This part closes a hobby servo's gear room, holds its upper bearing and mounts it in a model. Datum: middle of the servo's base, x lengthwise, z up.

- Middle case: 40×20 mm, seam at z 23.5; its 37.26×17.26 mm rim enters this part, and a 0.6 mm O-ring, sunk in the seam face round that rim, seals against this part's lower edge.
- Tray: mounting face z 27.5; 4.8 mm holes on 48.8×10.2 mm.
- Output shaft, x −9.75: 6 mm journal; 10×2.5 mm bearing from z 32.6, carrying 224 N; 0.8 mm O-ring above; spline from z 36.8.
- Bushes 4.04×1.4 mm at x 1 and 10, faces z 32.5.
- Gears 16.6, 14.5 and 15.1 mm across at x −9.75, 1 and 10.
- Stop the shaft's 2 mm rib (radius 7, z 29.6 to 32.25) 90° either side of −x, against 340 N.
- Four 2 mm tapping screws from below at x ±17.2, y ±7.2, tips z 29.75.
- Label 10.3×15.6×0.2 mm on the roof.
- Dust, splashes. 20,000 yearly.

Bearing seat, bush seats, stops and mounting ears all have to keep their places relative to each other, so I make them in one moulding. PA6-GF30 is stiff enough for the 224 N at the bearing.

The tool parts at the ears' underside. Walls are 1.35 mm round the rim and 1.2 mm above the ears, with 0.5° of draft inside. The bearing seat is 9.96 mm, a 0.04 mm press, with a chamfered mouth. The gland above it is 7.25 mm across, which squeezes the O-ring by 22% on the 6 mm journal. A 0.8 mm rib ties the bearing housing to the two bush bosses.

Two lugs hang from the roof beside the shaft and reach down to z 29.9, so they catch the rib but clear the wheel under it. The screws cut their own threads in 1.7 mm pilots. The ears are 2.5 mm thick, each with a low rib along its middle, and their holes open toward the tips. The label lies in a recess 0.2 mm deep.

The model, in build123d:

```python
"""Top case."""

import math
from collections import namedtuple
from functools import cache
from build123d import *

LENGTH, WIDTH, CORNER_R, ROOM_R, WALL, DRAFT = 40, 20, 1.5, 0.6, 1.2, 0.5
TOP_SEAM = 23.5
EAR_Z, EAR_T, EAR_SPAN, EAR_W, EAR_R = 27.5, 2.5, 54.5, 18.4, 1
EAR_EDGE_R, EAR_FLARE_R, EAR_COVE, FLAT_BLEND_R, BOSS_BLEND_R, RIB_EDGE_R = 0.3, 1.5, 0.5, 0.8, 0.8, 0.2  # moulded blends
MOUNT_PITCH, MOUNT_D, MOUNT_SLOT = (48.8, 10.2), 4.8, 3.2  # standard servo tray: four rubber grommets
RIB_SPAN, RIB_W, RIB_H = 49, 1.7, 0.8
LEAN, EDGE_R = 8, 0.6  # the walls lean in above the ears
TOP_Z, LABEL_Z, STEP_X = 35.2, 34.9, 0.4
NOSE_X, NOSE_SLOPE = -17.4, 50
ARCH = [(-2, 34.85), (10.4, 33.9), (21, 31.6)]  # the roof falls toward the motor end
FLAT_END, FLAT_W, FLAT_FOOT_END, FLAT_FOOT_W, FLAT_FOOT_Z = 14.1, 17, 16, 17.8, 32.3
NOTCH_D, PAD_D = 5.5, 3.1
LABEL_X, LABEL_L, LABEL_W, LABEL_T, LABEL_GAP = 8.1, 10.3, 15.6, 0.2, 0.15
BOSS_FOOT_D, BOSS_D, BOSS_Z, RING_D, RING_Z = 13.2, 11, 36.3, 9.6, 36.7
Gear = namedtuple("Gear", "module teeth shift thinning")
SHIFT = 0.4
MOTOR_PINION, FIRST_WHEEL = Gear(0.3, 10, SHIFT, 0.02), Gear(0.3, 50, -SHIFT, 0.03)
THIRD_PINION, OUTPUT_WHEEL = Gear(0.5, 11, SHIFT, 0.01), Gear(0.5, 32, -SHIFT, 0.035)
OUTPUT_X = -9.75
CENTRE_X = OUTPUT_X + OUTPUT_WHEEL.module * (OUTPUT_WHEEL.teeth + THIRD_PINION.teeth) / 2
MOTOR_X = CENTRE_X + FIRST_WHEEL.module * (FIRST_WHEEL.teeth + MOTOR_PINION.teeth) / 2
OUTPUT_Z = 25.6
OUTPUT_FACE = 4
BUSH_SEAT_D = 4
BUSH_L = 1.4
TOP_BUSH_Z = 32.5
BUSH_BOSS_D = 6
STOP_W = 2
LUG_BACK, LUG_Y, LUG_Z = 4.2, 5.1, 29.9
Bearing = namedtuple("Bearing", "bore outer width chamfer")
UPPER = Bearing(6, 10, 2.5, 0.15)
UPPER_Z = 32.6
RESIN_PRESS = 0.04
LEAD_IN = 0.3
UPPER_RELIEF_D = 7.25
SHAFT_GLAND_H = 0.95
SHAFT_HOLE_D = 6.2
SCREW_PITCH = (34.4, 14.4)
SCREW_HOLE_D = 2.2
SCREW_PILOT_D = 1.7
PILOT_TOPS, INSIDE_R = (33.2, 31.2), 0.35  # the pilots are cored up to the roof at each end
CORNER_CUT = 21.85  # x + y along the faces of the top case's screw columns
LIP_T = 0.8
TOP_WALL = 1.35
UPPER_TOP = UPPER_Z + UPPER.width
SCREW_SPOTS = [(i * SCREW_PITCH[0] / 2, j * SCREW_PITCH[1] / 2) for i in (-1, 1) for j in (-1, 1)]


def level(z):
    return Plane.XY.offset(z)


def run_of(height, degrees=DRAFT):
    """How far a drafted wall moves in over that height."""
    return height * math.tan(math.radians(degrees))


def plan(inset=0.0):
    """The case seen from above, or a line that far inside it."""
    radius = CORNER_R - inset if inset < WALL / 4 else max(ROOM_R + WALL - inset, 0.3)
    with BuildSketch(mode=Mode.PRIVATE) as outline:
        RectangleRounded(LENGTH - 2 * inset, WIDTH - 2 * inset, radius)
    return outline.sketch


def gear_room(inset=0.0):
    """The room inside the top case's walls and screw columns."""
    x, y, cut = LENGTH / 2 - TOP_WALL - inset, WIDTH / 2 - TOP_WALL - inset, CORNER_CUT - inset * math.sqrt(2)
    half = [(x, y - cut + x - y), (x, cut - x), (cut - y, y), (y - cut, y)]
    with BuildSketch(mode=Mode.PRIVATE) as outline:
        Polygon(*half, *[(-a, -b) for a, b in half], align=None)
        fillet(outline.vertices(), 2 - inset)
    return outline.sketch


def section(*points):
    """Half a turned section, (radius, z), to revolve about Z."""
    with BuildSketch(Plane.XZ, mode=Mode.PRIVATE) as outline:
        Polygon(*points, align=None)
    return outline.sketch


def post(x, y, d, z0, z1, draft=DRAFT):
    """A drafted round that is d across at z0 and narrows toward z1."""
    way = 1 if z1 > z0 else -1
    seat = Plane((x, y, z0), x_dir=(0, 1, 0), z_dir=(0, 0, way))
    return Solid.make_cone(d / 2, d / 2 - run_of(abs(z1 - z0), draft), abs(z1 - z0), seat) if draft else Solid.make_cylinder(d / 2, abs(z1 - z0), seat)


def drafted(outline, z0, z1, draft=DRAFT):
    """A prism that has that outline at z0 and narrows toward z1."""
    face = outline.faces()[0].moved(Location((0, 0, z0)))
    face = face if face.normal_at().Z * (z1 - z0) > 0 else -face
    return Solid.extrude_taper(face, (0, 0, z1 - z0), draft)


def patch(x0, x1, width, y=0.0, radius=0.0):
    with BuildSketch(mode=Mode.PRIVATE) as outline:
        with Locations(((x0 + x1) / 2, y)):
            RectangleRounded(x1 - x0, width, radius) if radius else Rectangle(x1 - x0, width)
    return outline.sketch


def roof(inset, arched):
    """The top case above the ears, under its flat roof at the output end or its arched roof at the motor end."""
    shoulder = EAR_Z + EAR_T
    with BuildPart(mode=Mode.PRIVATE) as body:
        add(drafted(plan(inset + run_of(EAR_T)) if not inset else patch(inset - LENGTH / 2 + run_of(EAR_T), LENGTH / 2 - inset - run_of(EAR_T), WIDTH - 2 * inset - 2 * run_of(EAR_T), radius=CORNER_R), shoulder, RING_Z, LEAN))
        with BuildSketch(Plane.XZ):
            with BuildLine():
                if arched:
                    ThreePointArc(*[(x, z - inset) for x, z in ARCH])
                    Polyline((ARCH[2][0], ARCH[2][1] - inset), (ARCH[2][0], TOP_SEAM), (ARCH[0][0], TOP_SEAM), (ARCH[0][0], ARCH[0][1] - inset))
                else:
                    crest = NOSE_X + run_of(inset, NOSE_SLOPE / 2)
                    Polyline((crest, TOP_Z - inset), (LENGTH / 4, TOP_Z - inset), (LENGTH / 4, TOP_SEAM), (crest - run_of(TOP_Z - inset - TOP_SEAM, 90 - NOSE_SLOPE), TOP_SEAM), close=True)
            make_face()
        extrude(amount=WIDTH, both=True, mode=Mode.INTERSECT)
        if inset in (0, WALL):
            tops = [f for f in body.faces() if f.normal_at().Z > 0.5]
            ends = (ARCH[0][0], LENGTH / 4)[not arched]
            fillet([e for f in tops for e in f.edges() if abs(e.center().X - ends) > 0.01 or e.length < WIDTH / 2], INSIDE_R if inset else EDGE_R)
        split(bisect_by=Plane.YZ.offset(STEP_X - inset), keep=Keep.TOP if arched else Keep.BOTTOM)
    return body.part


def label_flat(inset):
    """The level flat that rises out of the arch and carries the label."""
    with BuildPart(mode=Mode.PRIVATE) as body:
        for z, end, width, radius in ((FLAT_FOOT_Z, FLAT_FOOT_END, FLAT_FOOT_W, 1), (LABEL_Z, FLAT_END, FLAT_W, 0.7)):
            with BuildSketch(level(z - inset)):
                add(patch(-LENGTH / 8, end - inset * 0.6, width - 2 * inset, radius=radius))
        loft(ruled=True)
        if not inset:
            fillet(body.edges().group_by(Axis.Z)[-1], EDGE_R / 2)
        split(bisect_by=Plane.YZ.offset(STEP_X - inset), keep=Keep.TOP)
    return body.part


def top_room(inset):
    """What lies that far inside the top case's skin, above the ears."""
    with BuildPart(mode=Mode.PRIVATE) as room:
        add([roof(inset, False), roof(inset, True), label_flat(inset)])
    return room.part


@cache
def make_top_case():
    shoulder = EAR_Z + EAR_T
    with BuildPart() as hollow:
        add(top_room(WALL))
        add(drafted(patch(-LENGTH / 2, LENGTH / 2, WIDTH), TOP_SEAM, shoulder))
        add(drafted(gear_room(), TOP_SEAM, TOP_Z), mode=Mode.INTERSECT)
        # bearing housing, bush bosses, the rib that ties them, and the two stop lugs
        add(post(OUTPUT_X, 0, UPPER.outer + 2 * WALL, TOP_Z, UPPER_Z), mode=Mode.SUBTRACT)
        add([post(x, 0, BUSH_BOSS_D, TOP_Z, UPPER_Z - 0.02) for x in (CENTRE_X, MOTOR_X)], mode=Mode.SUBTRACT)
        add(drafted(patch(OUTPUT_X, MOTOR_X, LIP_T), TOP_Z, UPPER_Z + 0.2), mode=Mode.SUBTRACT)
        add(drafted(patch(MOTOR_X, FLAT_FOOT_END, BUSH_BOSS_D - 0.2), TOP_Z, UPPER_Z + 0.1), mode=Mode.SUBTRACT)
        for side in (-1, 1):
            face = OUTPUT_X + STOP_W / 2 - run_of(TOP_Z - OUTPUT_Z - OUTPUT_FACE)
            add(drafted(patch(face, OUTPUT_X + LUG_BACK, WIDTH / 2 - LUG_Y, side * (WIDTH / 2 + LUG_Y) / 2), TOP_Z, LUG_Z), mode=Mode.SUBTRACT)
    with BuildPart() as ears:
        # their sides flare into the case's corners, and a cove joins their tops to the end walls
        with BuildSketch(mode=Mode.PRIVATE) as outline:
            add([patch(-EAR_SPAN / 2, EAR_SPAN / 2, EAR_W, radius=EAR_R), plan(0.05)])
            fillet(outline.vertices().filter_by(lambda v: abs(abs(v.Y) - EAR_W / 2) < 0.01 and abs(v.X) < LENGTH / 2), EAR_FLARE_R)
        extrude(outline.sketch.moved(Location((0, 0, EAR_Z))), EAR_T, dir=(0, 0, 1))
        draft(ears.faces().filter_by(lambda f: abs(f.normal_at().Z) < 0.1), level(EAR_Z), DRAFT)
        with BuildSketch(level(EAR_Z)):
            with GridLocations(*MOUNT_PITCH, 2, 2):
                Circle(MOUNT_D / 2)
            with GridLocations(EAR_SPAN, MOUNT_PITCH[1], 2, 2):
                Rectangle(MOUNT_D, MOUNT_SLOT)
        extrude(amount=EAR_T, mode=Mode.SUBTRACT)
        fillet(ears.edges().group_by(Axis.Z)[-1], EAR_EDGE_R)
        with BuildSketch(Plane.XZ):
            with BuildLine():
                toe, head = (LENGTH / 2 + EAR_COVE, shoulder), (LENGTH / 2 - EAR_COVE / 4, shoulder + EAR_COVE)
                RadiusArc(toe, head, 1.5 * EAR_COVE)
                Polyline(head, (head[0], shoulder), toe)
            make_face()
            mirror(about=Plane.YZ)
        extrude(amount=WIDTH / 2 - CORNER_R, both=True)
    with BuildPart() as ribs:
        add(drafted(patch(-RIB_SPAN / 2, RIB_SPAN / 2, RIB_W), shoulder, shoulder + RIB_H, LEAN))
        fillet(ribs.edges().group_by(Axis.Z)[-1].filter_by(Axis.Y), EDGE_R)
        fillet(ribs.edges().group_by(Axis.Z)[-1].filter_by(Axis.X), RIB_EDGE_R)
    with BuildPart() as case:
        add([drafted(plan(), EAR_Z, z) for z in (TOP_SEAM, shoulder)])
        add(top_room(0))
        fillet(case.edges().filter_by(lambda e: FLAT_END < e.center().X < FLAT_FOOT_END and abs(e.center().Z - FLAT_FOOT_Z - 0.8) < 0.3), FLAT_BLEND_R)  # foot of the label flat's slope
        add([ears.part, ribs.part])
        # round notch and pad over the centre pin, and the label's recess
        add(post(CENTRE_X, 0, NOTCH_D, LABEL_Z, RING_Z, 0), mode=Mode.SUBTRACT)
        add(post(CENTRE_X, 0, PAD_D, LABEL_Z, TOP_Z, LEAN))
        with BuildSketch(level(LABEL_Z)):
            with Locations((LABEL_X, 0)):
                RectangleRounded(LABEL_L + 2 * LABEL_GAP, LABEL_W + 2 * LABEL_GAP, 0.4)
        extrude(amount=-LABEL_T, mode=Mode.SUBTRACT)
        # output boss
        with BuildPart(mode=Mode.PRIVATE) as boss:
            revolve(section((0, TOP_Z), (BOSS_FOOT_D / 2, TOP_Z), (BOSS_D / 2, BOSS_Z), (RING_D / 2, BOSS_Z), (RING_D / 2 - 0.1, RING_Z), (0, RING_Z)), Axis.Z)
            fillet(boss.edges().filter_by(GeomType.CIRCLE).filter_by(lambda e: abs(e.radius - BOSS_D / 2) < 0.01 or e.center().Z > BOSS_Z + 0.1), 0.25)
        with Locations((OUTPUT_X, 0)):
            add(boss.part)
        fillet(case.edges().filter_by(GeomType.CIRCLE).filter_by(lambda e: abs(e.radius - BOSS_FOOT_D / 2) < 0.01), BOSS_BLEND_R)
        add(hollow.part, mode=Mode.SUBTRACT)
        # bearing seat with its lead-in, O-ring gland and shaft hole
        with BuildPart(mode=Mode.PRIVATE) as bore:
            gland_top, seat = UPPER_TOP + SHAFT_GLAND_H, (UPPER.outer - RESIN_PRESS) / 2
            revolve(section((0, UPPER_Z), (UPPER.outer / 2 + 0.15, UPPER_Z), (seat, UPPER_Z + LEAD_IN), (seat, UPPER_TOP), (UPPER_RELIEF_D / 2 + 0.6, UPPER_TOP), (UPPER_RELIEF_D / 2, UPPER_TOP + 0.1), (UPPER_RELIEF_D / 2, gland_top), (SHAFT_HOLE_D / 2, gland_top), (SHAFT_HOLE_D / 2, RING_Z), (0, RING_Z)), Axis.Z)
        with Locations((OUTPUT_X, 0)):
            add(bore.part, mode=Mode.SUBTRACT)
        for x in (CENTRE_X, MOTOR_X):
            add([post(x, 0, BUSH_SEAT_D, TOP_BUSH_Z, TOP_BUSH_Z + BUSH_L, 0), post(x, 0, BUSH_SEAT_D + 0.35, TOP_BUSH_Z, TOP_BUSH_Z + 0.4, 30)], mode=Mode.SUBTRACT)
        # screw pilots with their lead-ins
        for x, y in SCREW_SPOTS:
            add([post(x, y, SCREW_PILOT_D, TOP_SEAM, PILOT_TOPS[x > 0]), post(x, y, SCREW_HOLE_D, TOP_SEAM, TOP_SEAM + 0.5, 30)], mode=Mode.SUBTRACT)
    return case.part


result = make_top_case()
```
